This upright joins the lower shelf of a driverless carrier's frame to its top rails, near one corner.

- Datum: the shelf's top face and the post's own axis.
- The rail above is 40 mm square, and its underside is 183 mm above the shelf.
- A side plate of the frame runs past, with its inner face 20 mm from the axis. A belt guard leaves 42 mm between itself and that plate.
- At two of the four corners a scanner bracket, 40 wide, is held against the face toward the vehicle's end by two M4 screws, 151 and 169 above the shelf. Scanner and bracket weigh about 1 kg.
- Load: the deck's share, plus 1 kN from someone leaning on that corner. The payload rests on the shelf, not on the rails.
- Indoors, with frequent knocks.
- 600 a year, preferably all alike.

A short strut between two flat faces is a piece of tube with square ends. I saw it from 40 × 40 × 4 S355, 183 long. It matches the rail's width, touches the side plate along its whole height for welding, and stays 2 mm clear of the belt guard.

Strength doesn't set the section: 1 kN on about 550 mm² is under 2 MPa. The 4 mm wall is useful for the scanner bracket, because it gives an M4 thread one diameter of depth without a nut inside a closed tube.

The two threaded holes go through the end-facing wall only. All four posts get them, though two stay unused, so there is one part to saw and tap, and none can be welded in at the wrong corner.

CAD program (build123d, mm):

```python
"""Post."""

from build123d import *

DECK_Z = 385
LOWER_Z = 162
DECK_T = 3
BUMPER_T = 3
TUBE, TUBE_WALL = 40, 4
SHELF_Z = LOWER_Z - BUMPER_T
RAIL_Z = DECK_Z - DECK_T - TUBE / 2
POST_L = RAIL_Z - TUBE / 2 - SHELF_Z
HANGER_SCREW_Z = (310, 328)


def square_tube(plane):
    with BuildSketch(plane) as section:
        RectangleRounded(TUBE, TUBE, 1.5 * TUBE_WALL)
        RectangleRounded(TUBE - 2 * TUBE_WALL, TUBE - 2 * TUBE_WALL, 0.5 * TUBE_WALL, mode=Mode.SUBTRACT)
    return section.sketch


with BuildPart() as post:
    extrude(square_tube(Plane.XY), amount=POST_L)
    with BuildSketch(Plane.XZ.offset(TUBE / 2)):
        with Locations(*[(0, z - SHELF_Z) for z in HANGER_SCREW_Z]):
            Circle(4 / 2)
    extrude(amount=-TUBE_WALL, mode=Mode.SUBTRACT)

result = post.part
```
